A drop tailgate, 20 mm thick, hangs from this member. It joins two uprights whose inner faces are 730 mm apart, and a 1.2 mm sheet panel is welded along its top. Two hinge knuckles, 26 mm wide, are welded underneath, 208 mm either side of the middle.

The worst load comes with the gate open and resting on buffers beyond the hinges: somebody leans on the far edge, and each hinge then pulls with 780 N square to the gate's face. Mud and water collect here. The yearly number is 3,000.

The hinges pull between the two uprights, so the bar bends across the gate's thickness, where only 20 mm is available. Each hinge is 157 mm from the nearer upright: 780 x 157 = 122,000 N·mm.

A 20 x 20 x 2 mm box tube has a section modulus of about 693 mm³, which gives 177 MPa with the panel's help left out. In S355 that is a factor of two. With a 1.5 mm wall in S235 the stress would be about 210 MPa, too close to yield for a joint that gets slammed. The thicker wall also gives the hinge welds more metal.

The bar is sawn square to 730 mm, fits between the uprights and needs no holes. It is painted after the gate is welded.

CAD program (FreeCAD, mm):

```python
"""Gate bottom bar."""

import FreeCAD as App
import Part
from FreeCAD import Vector

WELL = 730
THICK = 2
GATE_T = 20
LOW_BAR = 20


def rounded_bar(w, h, radius, length):
    box = Part.makeBox(w, h, length, Vector(-w / 2, -h / 2, -length / 2))
    upright = [
        e
        for e in box.Edges
        if abs(e.Vertexes[0].Z - e.Vertexes[-1].Z) > length / 2
    ]
    return box.makeFillet(radius, upright)


def box_section(w, h, wall, length):
    outer = rounded_bar(w, h, 2 * wall, length)
    inner = rounded_bar(w - 2 * wall, h - 2 * wall, wall, length)
    return outer.cut(inner)


result = box_section(LOW_BAR, GATE_T, THICK, WELL)
Part.show(result)
```
